The yoke swivels on a post and carries the tipping nest of a vacuum cassette handler. Datum: x from the middle, y from the nest's hinge axis toward the door, z from the mounting level.

- Hinge: z = 18, on 6 x 24 mm pins. The nest's bushes span x = ±108.6 to ±114.
- Opening stop: inside 24 mm eyes, x = ±102 to ±109, the nest's lobes land level, 3 mm above and below the axis. Both sides share 41 N m; the pins should be spared.
- Post bearing: 22 x 7 mm, at (−123.5, −126), z = 5 to 12, 800 N. A fixed arm lies above it at z = 14.5.
- Side blocks: M6 at x = ±107, y = −88 and −103. Feet at z = 21 left, 14 right; the left is dowelled.
- Link bearing: 4 mm bore, at (0, −20), underside z = 15, 320 N.
- Cheeks: inner faces x = ±102, flaring 10.5° behind y = −14.
- 0.01 mbar, 15 to 60 °C, no paint.
- 150 a year.

The opening stop decides this part. A single stop face would load the hinge pin as hard as itself. So each 12 mm trunnion ends in a crossbar, 20.5 x 6 x 6.5 mm, and both its ends take a lobe. Half of 41 N m over 15.8 mm makes a couple of 1.3 kN each, or 1300 / (4.7 × 6.5) = 43 MPa.

With the 6 mm pin hole, the trunnion twists at 20 500 / 318 = 64 MPa. That is 112 MPa equivalent, against 240 MPa for 6061-T6. One side landing alone doubles it, which still holds, but barely.

I mill the yoke from plate. It then stands on each end, where trunnion, bar and pin hole are cut in one set-up. The arms flare only behind y = −22, so the cutter gets round the trunnions.

The body is 14 mm thick. The left arm, which leads to the post, is 21 mm, and drops to 14 mm under the fixed arm. A 2 mm lip stops the post bearing at the top of its seat.

The model, in build123d:

```python
"""Yoke."""

from math import radians, tan
from build123d import *

X = Vector(1, 0, 0)
Z = Vector(0, 0, 1)
LEFT, RIGHT = SIDES = (-1, 1)
FROM_FOOT = (Align.CENTER, Align.CENTER, Align.MIN)
CLEAR = {3: 3.4, 4: 4.5, 5: 5.5, 6: 6.6}
BEARINGS = {624: (4, 13, 5), 686: (6, 13, 5), 608: (8, 22, 7), 6901: (12, 24, 6)}
SEATS = {number: across - 0.01 for number, (_, across, _) in BEARINGS.items()}  # N7: the outer rings are pressed in
SHOULDERS = {number: across - 3 for number, (_, across, _) in BEARINGS.items()}
WIDTHS = {number: width for number, (_, _, width) in BEARINGS.items()}
DOWEL_FIT = 0.02  # holes for pressed m6 dowels are reamed this much under size
DOWEL_D, DOWEL_L = 2.5, 8  # the short locating dowels lie half in each piece
DOWEL_DEPTH = DOWEL_L / 2 + 1
HINGE_Z = 18
POST_X = -123.5
POST_Y = -126
LINK_Y = -20
ARM_R = 14
LINK_BOSS_D = 6.5
LINK_BOSS_H = 1
LOW_BEARING_Z = 5
YOKE_LOW, YOKE_HIGH, YOKE_STEP_X, YOKE_STEP_R, YOKE_HALF = 14, 21, -61.5, 3, 94
YOKE_KNEE = -22
YOKE_OUTLINE = [(76, 13.5, 5), (-76, 13.5, 5), (-YOKE_HALF, 6), (-YOKE_HALF, YOKE_KNEE, 10), (-114, -84, 10), (-114, POST_Y + ARM_R, 6.5),
                (POST_X, POST_Y + ARM_R), (POST_X + ARM_R, POST_Y), (POST_X + ARM_R, -122, 8), (-96, -110, 10), (-77, -84, 10),
                (-59, -28.5, 6.5), (71, -28.5, 6.5), (93, -105, 3), (114, -118, 3), (114, -84, 10), (YOKE_HALF, YOKE_KNEE, 10), (YOKE_HALF, 6)]
BOSS_R, BOSS_FROM, TRUNNION_X, VENT_X, VENT_D = 6, 81, 108.5, -78, 3
DOG_L, DOG_T, DOG_W = 20.5, 6, 6.5  # a bar across each trunnion's end, inside the cheek's eye, ends the opening
HINGE_PIN_D, HINGE_PIN_L, HINGE_PIN_FIT = 6, 24, 0.01
HINGE_BUSH_L = 5.4
BLOCK_FRONT = -110
BLOCK_SCREWS, BLOCK_GRIP = [(107, -88), (107, -103)], 7  # from below
YOKE_DOWELS = [(104, -95.5), (110.5, -82.5)]


def outline(corners, mode=Mode.ADD):
    """Adds a polygon to the sketch, rounded at the corners that have a radius."""
    with BuildSketch() as shape:
        area = sum(a[0] * b[1] - a[1] * b[0] for a, b in zip(corners, corners[1:] + corners[:1]))
        Polygon(*[c[:2] for c in corners[::1 if area > 0 else -1]], align=None)
        for u, v, radius in (c for c in corners if len(c) == 3):
            fillet(shape.vertices().sort_by_distance((u, v))[0], radius)
    add(shape.sketch, mode=mode)


def both(half):
    return half + [(-u, *rest) for u, *rest in reversed(half)]


def box(u0, v0, u1, v1):
    return [(u0, v0), (u1, v0), (u1, v1), (u0, v1)]


def holes(mouths, way, d, depth, sink=0):
    """Holes that run from their mouths along way, countersunk to the diameter sink."""
    with Locations(*[Plane(mouth, z_dir=way) for mouth in mouths]):
        Cylinder(d / 2, depth, align=FROM_FOOT, mode=Mode.SUBTRACT)
        if sink:
            Cone(sink / 2, d / 2, (sink - d) / 2, align=FROM_FOOT, mode=Mode.SUBTRACT)


def drill_points(floors, way, d, angle=118):
    with Locations(*[Plane(floor, z_dir=way) for floor in floors]):
        Cone(d / 2, 0, d / 2 / tan(radians(angle / 2)), align=FROM_FOOT, mode=Mode.SUBTRACT)


def yoke_top(side):
    return YOKE_HIGH if side == LEFT else YOKE_LOW


def along(way, *point):
    """The place at a point, with the piece's z along way."""
    return Plane(point, z_dir=way).location


def outward(x, y, z, way=1):
    """A left and a right place, with the piece's z away from the middle (or toward it)."""
    return [along(s * way * X, s * x, y, z) for s in SIDES]


seat, width = SEATS[608], WIDTHS[608]
with BuildPart() as yoke:
    with BuildSketch():
        outline(YOKE_OUTLINE)
        with Locations((POST_X, POST_Y)):
            Circle(ARM_R)
    extrude(amount=YOKE_HIGH)
    with BuildSketch(Plane.XZ):  # only the arm that leads to the post keeps the full height
        outline([(YOKE_STEP_X, YOKE_LOW, YOKE_STEP_R), (120, YOKE_LOW), (120, 30), (YOKE_STEP_X, 30)])
    extrude(amount=150, both=True, mode=Mode.SUBTRACT)
    with BuildSketch(Plane.XY.offset(YOKE_LOW)):
        outline(box(-150, -150, 0, BLOCK_FRONT))
    extrude(amount=YOKE_HIGH, mode=Mode.SUBTRACT)
    with BuildSketch(Plane.YZ.offset(BOSS_FROM), Plane.YZ.offset(-YOKE_HALF)):
        outline(box(-BOSS_R, 0, BOSS_R, HINGE_Z))
        with Locations((0, HINGE_Z)):
            Circle(BOSS_R)
    extrude(amount=YOKE_HALF - BOSS_FROM)
    with Locations(*outward(YOKE_HALF, 0, HINGE_Z)):
        Cylinder(BOSS_R, TRUNNION_X - YOKE_HALF, align=FROM_FOOT)
    with Locations(*both([(TRUNNION_X - DOG_W / 2, 0, HINGE_Z)])):
        Box(DOG_W, DOG_L, DOG_T)
    with BuildSketch(), Locations((0, LINK_Y)):
        Circle(LINK_BOSS_D / 2)
    extrude(amount=YOKE_LOW + LINK_BOSS_H)
    holes([(0, LINK_Y)], Z, 4, YOKE_HIGH)
    holes([(POST_X, POST_Y)], Z, seat, LOW_BEARING_Z + width)
    holes([(POST_X, POST_Y)], Z, SHOULDERS[608], YOKE_LOW)
    holes(both(BLOCK_SCREWS), Z, CLEAR[6], YOKE_HIGH)
    holes([(-x, y, YOKE_HIGH) for x, y in YOKE_DOWELS], -Z, DOWEL_D - DOWEL_FIT, DOWEL_DEPTH)
    holes([(VENT_X, 0, YOKE_HIGH)], -Z, 1.5, YOKE_HIGH - HINGE_Z)
    for s in SIDES:
        holes([(s * x, y) for x, y in BLOCK_SCREWS], Z, 11, yoke_top(s) - BLOCK_GRIP)
        end, bore, depth = [(s * TRUNNION_X, 0, HINGE_Z)], HINGE_PIN_D - HINGE_PIN_FIT, HINGE_PIN_L - HINGE_BUSH_L + 1
        holes(end, -s * X, bore, depth)
        drill_points([(s * (TRUNNION_X - depth), 0, HINGE_Z)], -s * X, bore - 0.15, 140)
        holes(end, -s * X, VENT_D, TRUNNION_X + VENT_X + 1)  # to the vent on the left, out of the boss's end on the right

result = yoke.part
```
